- Closes the battery opening in the underside of an indoor delivery robot, and carries the battery: 3.3 kg, 200 x 150 mm, held down by a foam pad above it.
- Datum: the battery's middle on the underside of the robot's 3 mm bottom plate; x forward, y left.
- Opening: 202 x 152 mm, centred, with a pocket for the plug, 80 wide, that runs back to x = -160.
- The bottom plate has M6 nuts at (±65, ±87).
- Tips of M3 screws end level with the underside at (±20, ±90), and may stand slightly proud.
- Screw heads 10.5 mm across sit on the underside at (112, 0) and (±87, ±114).
- The floor is 33 mm below; keep 20 mm free for ramps.
- Technicians remove it to change the battery. 1,500 a year.

A flat plate does everything asked, so I laser-cut it from 3 mm aluminium 5052, without bends or threads.

The main field is 210 x 192 mm. Its front edge at x = 105 laps the opening by 4 mm and stays 1.75 mm clear of the screw head at x = 112. A tongue 88 wide runs back to x = -164 and laps the plug's pocket by 4 mm all round.

Four 6.6 mm holes match the M6 nuts. Four 4.5 mm holes lie over the M3 tips, so a proud screw can't hold the hatch off the plate.

Between the screws the span is 174 mm. The battery's 32 N bends the 210 mm wide plate by 5 x 32 x 174³ / (384 x 70,000 x 472) = 0.07 mm. With 3.3 mm button heads below it, 26.7 mm stays free above the floor.

The part in CadQuery (millimetres):

```python
"""Battery hatch. z = 0 is its lower face, 3 below the datum; its upper face lies on the bottom plate."""

import cadquery as cq

CLEAR = {3: 3.4, 4: 4.5, 5: 5.5, 6: 6.6}  # ISO 273
SHEET = 3
BATTERY = (200, 150, 60)
STRAP_WIDTH = 60
STRAP_FOOT = 22
HATCH, HATCH_SCREW = (210, 192), (65, 87)
PLUG_POCKET = (60, 80)
SIDES = (1, -1)


def four(x, y):
    return [(i * x, j * y) for i in SIDES for j in SIDES]


STRAP_BOLTS, HATCH_BOLTS = four(STRAP_WIDTH / 2 - 10, BATTERY[1] / 2 + STRAP_FOOT - 7), four(*HATCH_SCREW)


def plug_pocket(grown=0):
    """The room behind the battery in which a hand joins its plug."""
    return (
        cq.Workplane("XY")
        .center(-BATTERY[0] / 2, 0)
        .rect(2 * (PLUG_POCKET[0] + grown), PLUG_POCKET[1] + 2 * grown)
        .extrude(SHEET)
        .edges("|Z")
        .fillet(10)
    )


hatch = (
    cq.Workplane("XY")
    .rect(*HATCH)
    .extrude(SHEET)
    .edges("|Z")
    .fillet(12)
    .union(plug_pocket(4))
    .faces(">Z")
    .workplane(origin=(0, 0, 0))
    .pushPoints(HATCH_BOLTS)
    .hole(CLEAR[6])
    .faces(">Z")
    .workplane(origin=(0, 0, 0))
    .pushPoints(STRAP_BOLTS)
    .hole(CLEAR[4])  # clear of the screws' tips
)

result = hatch
```
